- Holds the front roller of a 4.6 kg floor robot and swivels endlessly.
- Datum: swivel axis and floor.
- Roller: 27 mm across, 20 wide, its axis 9 mm off the swivel axis and 13.5 up, on a fixed stainless steel pin 3 × 36, knurled at one end.
- Swivel: 4 mm steel stem on the axis, pressed in from below; its 7 mm head sits at z 28.5.
- It turns in a round well of 24.5 mm radius whose roof is at z 35; the roof takes the thrust.
- Load 20 N. Hair, grit and damp floors.
- Quantity: 300,000 a year.

Hair winds round anything with arms, so I make the fork a round bowl, 46.6 mm across and cut open only behind the roller, that nearly fills its well with 1.2 mm to spare. Inside, a box with 2.2 mm walls, open below and behind, holds the roller, with 0.4 mm free at each side at the pin's height and, because of the draft, 0.3 mm near the roller's top. Between box and bowl it is hollow, which keeps the walls even.

PA6 suits it: it is tough, grips a pressed pin and wears well against the well's roof. Injection moulding parts it at its widest line, and two slides core the pin's holes.

The pin is held in bars beside the roller, with 7.5 mm of length on each side: 10 / (3 × 7.5) = 0.4 MPa. Its holes are 2.97 mm, for a press fit; the knurl holds the pin when damp PA6 swells and its grip slackens. A hub of 8.4 mm rises to 0.1 mm below the roof, so thrust runs at a small radius and swivelling stays light. The stem's hole is 3.96 mm.

CAD program (build123d, mm):

```python
"""Caster fork."""

from functools import cache
from build123d import *

ADD = Mode.ADD
CUT = Mode.SUBTRACT
THIN = 2
DRAFT, STEEP = 1, 0.6  # usual draft, and that of tall ribs
CASTER_TRAIL = 9
CASTER_R = 13.5
CASTER_W = 20
FORK_R = 23.3
FORK_TOP = 28.5
CASTER_ROOF = 35
STEM_D = 4


def rect(x0, x1, y0, y1, r=0):
    with BuildSketch() as sketch:
        with Locations(((x0 + x1) / 2, (y0 + y1) / 2)):
            Rectangle(abs(x1 - x0), abs(y1 - y0))
        if r:
            fillet(sketch.vertices(), r)
    return sketch.sketch


def pad(at, length, width, r=0, turn=0):
    return Pos(*at) * Rot(0, 0, turn) * rect(-length / 2, length / 2, -width / 2, width / 2, r)


def outline(points, r=0, grow=0):
    """A polygon, moved out by grow, with rounded corners."""
    turn = sum(a[0] * b[1] - a[1] * b[0] for a, b in zip(points, [*points[1:], points[0]]))
    with BuildSketch() as sketch:
        Polygon(*(points if turn > 0 else points[::-1]), align=None)
        if grow:
            offset(amount=grow, kind=Kind.INTERSECTION)
        if r:
            fillet(sketch.vertices(), r)
    return sketch.sketch


def discs(d, *spots):
    with BuildSketch() as sketch:
        with Locations(*(spots or [(0, 0)])):
            Circle(d / 2)
    return sketch.sketch


def prism(sketches, z0, z1, taper=0, mode=ADD, plane=Plane.XY):
    """Extrudes from z0 to z1 along the plane's normal; with a taper it narrows on the way."""
    way = plane.z_dir * (1 if z1 > z0 else -1)
    neutral, solids = Plane(plane.origin + plane.z_dir * z0, z_dir=way), []
    for sketch in sketches if isinstance(sketches, list) else [sketches]:
        for face in (plane.offset(z0) * sketch).faces():
            solid = Solid.extrude(face, way * abs(z1 - z0))
            walls = [wall for wall in solid.faces() if abs(wall.normal_at().dot(way)) < 1e-6]
            solids.append(solid.draft(walls, neutral, taper) if taper else solid)
    add(solids, mode=mode)


def turned(section, spots=((0, 0),), mode=ADD):
    """Revolves a section, or its corners (r, z), about the upright through each spot."""
    with BuildPart() as tool:
        revolve(Plane.XZ * (outline(section) if isinstance(section, list) else section), Axis.Z)
    add([Pos(*spot) * tool.part for spot in spots], mode=mode)


def holes(d, spots, z0, z1, plane=Plane.XY):
    prism(discs(d, *spots), z0, z1, mode=CUT, plane=plane)


def sideways(sketch, x0, x1, taper=0, mode=ADD):
    """Extrudes a (y, z) sketch from x0 to x1."""
    prism(sketch, x0, x1, taper, mode, Plane.YZ)


def grown(box, by):
    x0, x1, y0, y1 = box[:4]
    return x0 - by, x1 + by, y0 - by, y1 + by


FORK_POCKET = (-CASTER_W / 2 - 0.5, CASTER_W / 2 + 0.5, -40, CASTER_R - CASTER_TRAIL + 1)
FORK_WIDEST, FORK_HOLE, FORK_NOTCH = 17, 2.97, (30, 2.2)


@cache
def make_fork_bowl():
    with BuildPart() as part:
        with BuildSketch() as section:
            with BuildLine():
                Polyline((FORK_R - 9, 7.5), (0, 7.5), (0, FORK_TOP + THIN), (FORK_R - 0.25, FORK_TOP + THIN), (FORK_R, FORK_WIDEST))
                TangentArc((FORK_R - 9, 7.5), (FORK_R, FORK_WIDEST), tangent=(1, 0.1))
            make_face()
        turned(section.sketch)
    return part.part


with BuildPart() as part:
    add(make_fork_bowl())
    with BuildPart(mode=CUT):
        with BuildSketch() as section:
            with BuildLine():
                Polyline((FORK_R - 9.2, 9.5), (0, 9.5), (0, FORK_TOP + THIN), (FORK_R - 2, FORK_TOP + THIN), (FORK_R - 2.25, FORK_WIDEST))
                TangentArc((FORK_R - 9.2, 9.5), (FORK_R - 2.25, FORK_WIDEST), tangent=(1, 0.1))
            make_face()
        turned(section.sketch)
        prism(rect(*grown(FORK_POCKET, 2.2)), 6, FORK_TOP + THIN, STEEP, CUT)
        prism(pad((0, -CASTER_TRAIL), 2 * FORK_R, FORK_NOTCH[1] + 3.6), 6, FORK_WIDEST - 0.5, STEEP, CUT)
    prism(rect(*FORK_POCKET), 6, FORK_TOP, STEEP, CUT)
    prism(pad((0, -CASTER_TRAIL), *FORK_NOTCH), 6, CASTER_R, STEEP, CUT)
    prism(discs(8.4), FORK_TOP + THIN, CASTER_ROOF - 0.1, DRAFT)
    holes(STEM_D - 0.04, [(0, 0)], FORK_TOP, CASTER_ROOF)
    sideways(discs(FORK_HOLE, (-CASTER_TRAIL, CASTER_R)), -FORK_R, FORK_R, mode=CUT)

result = part.part
```
